A camera tower rises through a robot's body, bolted down at its foot. Half a metre higher it passes the top deck, and this part joins the two there, so that a push on the tower isn't left to the foot alone. Datum: the corner between the deck's top and the tower post's face.
- Post: flat face 80 mm wide, with four M5 threads 40 mm apart, at 22 and 44 mm above the deck.
- Deck: 5 mm aluminium that ends 2 mm short of the post; two 6.6 mm holes, 40 mm apart, 29 mm from the post. A cable opening begins at 55 mm.
- Cables run past both sides of the post.
- With the robot strapped down in a van, a 100 N push near the tower's top puts up to 280 N on the joint, toward or away from the deck.
- 300 a year.

Post and deck meet at a right angle, so an angle bracket does the job: 3 mm aluminium, laser-cut and bent once. It is 64 mm wide, which keeps its edges inside the post and off the cables. The foot is 42 mm long and stops short of the cable opening; the upright leg is 56 mm high.

The 280 N act on average 33 mm above the deck and try to open or close the bend: 9.2 N m. The weakest section lies across the foot's two 6.6 mm holes, where 50.8 mm of width remain: 9,240 / (50.8 x 3² / 6) = 121 MPa, against a yield of about 190. In 2 mm sheet the same sum gives 273 MPa, which is too much.

Upright slots in the leg, 5.5 x 9 mm, and plain 6.6 mm clearance holes in the foot let the bracket settle on both faces before it is tightened. The deck, on its own columns, and the post's threads each stand half a metre up, where the general tolerance (ISO 2768-m) is ±0.8 mm, so they can be 1.6 mm apart. In a round 5.5 mm hole an M5 screw would have only 0.25 mm of play each way; the slots give it 2 mm. A 10 mm washer goes under each cap screw's head, which alone would bear on only 1.5 mm of metal at each side of its slot.

The part in FreeCAD (millimetres):

```python
"""Spine tie."""

import math
import FreeCAD as App
import Part
from FreeCAD import Vector

UP = Vector(0, 1, 0)
RIGHT = Vector(1, 0, 0)
BOTH = (-1, 1)
CLEAR = {3: 3.4, 4: 4.5, 5: 5.5, 6: 6.6, 8: 9}
BEND_R3 = 4
RIB_Y = 20
TIE_T, TIE_W, TIE_FOOT, TIE_H = 3, 64, 42, 56
TIE_SLOT = 9  # upright, under the leg's screws, for the tolerance in height between the deck and the post's threads


def folded(t, foot, height, r, z):
    """The section of a bent sheet."""
    outer_r = r + t
    c = Vector(-outer_r, outer_r, z)
    diagonal = Vector(math.sqrt(0.5), -math.sqrt(0.5), 0)
    a = Vector(-foot, 0, z)
    b = Vector(-outer_r, 0, z)
    d = Vector(0, outer_r, z)
    e = Vector(0, height, z)
    f = Vector(-t, height, z)
    g = Vector(-t, outer_r, z)
    h = Vector(-outer_r, t, z)
    i = Vector(-foot, t, z)
    return Part.Face(Part.Wire([
        Part.makeLine(a, b),
        Part.Arc(b, c + diagonal * outer_r, d).toShape(),
        Part.makeLine(d, e),
        Part.makeLine(e, f),
        Part.makeLine(f, g),
        Part.Arc(g, c + diagonal * r, h).toShape(),
        Part.makeLine(h, i),
        Part.makeLine(i, a),
    ]))


def slot(centre, length, width, depth):
    """An upright slot's tool, from its centre along x."""
    r = width / 2
    reach = length / 2 - r
    side = Vector(0, 0, r)
    top = centre + UP * reach
    bottom = centre - UP * reach
    profile = Part.Wire([
        Part.makeLine(bottom + side, top + side),
        Part.Arc(top + side, top + UP * r, top - side).toShape(),
        Part.makeLine(top - side, bottom - side),
        Part.Arc(bottom - side, bottom - UP * r, bottom + side).toShape(),
    ])
    return Part.Face(profile).extrude(RIGHT * depth)


part = folded(TIE_T, TIE_FOOT, TIE_H, BEND_R3, -TIE_W / 2).extrude(Vector(0, 0, TIE_W))

# the leg's slots
tools = [
    slot(Vector(-2 * TIE_T, y, way * RIB_Y), TIE_SLOT, CLEAR[5], 4 * TIE_T)
    for way in BOTH for y in (22, 44)
]
# the foot's bolt holes
tools += [
    Part.makeCylinder(CLEAR[6] / 2, TIE_T + 1, Vector(-29, -0.5, way * RIB_Y), UP)
    for way in BOTH
]

result = part.cut(tools)
Part.show(result)
```
